Slag and offcuts from a cutting bed fall through a funnel into a wheeled drawer. Your part is the drawer's long tray.

The funnel's mouth is 960 mm wide and 365 mm above the floor. Two guide rails, whose inner faces are 1036 mm apart, steer the tray by its sides and reach up to 270 mm. Cross ribs lie under the tray, with their tops at 250 mm. Separate end plates close it, 2800 mm apart. They lead the load to the wheels, whose axles are 80 mm in front of the tray and 52 mm behind it.

It holds 200 kg, some of it still hot, and is rolled out by hand when full. The whole drawer weighs about 82 kg empty. Number needed: 240 a year.

Between its wheels the tray is a beam 2932 mm long, so its sides have to do the carrying. I fold it from one 2 mm S235 sheet, 1032 mm wide and 100 mm high, with the top edges turned inward as lips of 26 mm. Bending needs no die of its own, and the steel stands hot slag.

The lips put material where the compression is and keep the thin edges from buckling. With them the section has a modulus of about 21,500 mm3 at the top. Slag and drawer together weigh 2.77 kN, which spread out gives 2770 x 2932 / 8 = 1.0 kN m, or 47 MPa, and a sag of a little over 2 mm.

The width leaves 2 mm to each guide. Between the lips 980 mm stay open, wider than the funnel's 960. The rim stands at 350 mm, 15 mm under the funnel.

The part in CadQuery (millimetres):

```python
"""Tray of the scrap drawer. Its lipped sides carry 200 kg of slag to the wheels in front and behind. z is up from the floor, and the front end lies at x = -1480."""

import cadquery as cq

SHEET = 2
LONG_BEND = 4
TOP_TUBE = 200
GIRDER_X = 1378
SIDE = GIRDER_X + TOP_TUBE / 2
DRAWER_DEPTH = 100
DRAWER_LOW = 250
DRAWER_END = 1320
DRAWER_PLATE = 4
CART_WIDTH = 25
CART_HALF = 488
DRAWER_PLAY = 2
DRAWER_FACE = -SIDE - SHEET - DRAWER_PLATE
DRAWER_GAUGE = CART_HALF + 3 + CART_WIDTH + DRAWER_PLAY
DRAWER_WIDTH = 2 * (DRAWER_GAUGE - DRAWER_PLAY)

half = DRAWER_WIDTH / 2 - 1
start = DRAWER_FACE + DRAWER_PLATE
length = DRAWER_END - start
section = cq.Workplane("YZ", origin=(start, 0, DRAWER_LOW + DRAWER_DEPTH / 2))

outside = section.rect(DRAWER_WIDTH, DRAWER_DEPTH).extrude(length).edges("|X").fillet(LONG_BEND + SHEET)
inside = (
    section.rect(DRAWER_WIDTH - 2 * SHEET, DRAWER_DEPTH - 2 * SHEET)
    .extrude(length)
    .edges("|X")
    .fillet(LONG_BEND)
)
# The opening between the lips
opening = section.rect(2 * (half - 25), DRAWER_DEPTH, centered=(True, False)).extrude(length)

result = outside.cut(inside).cut(opening)
```
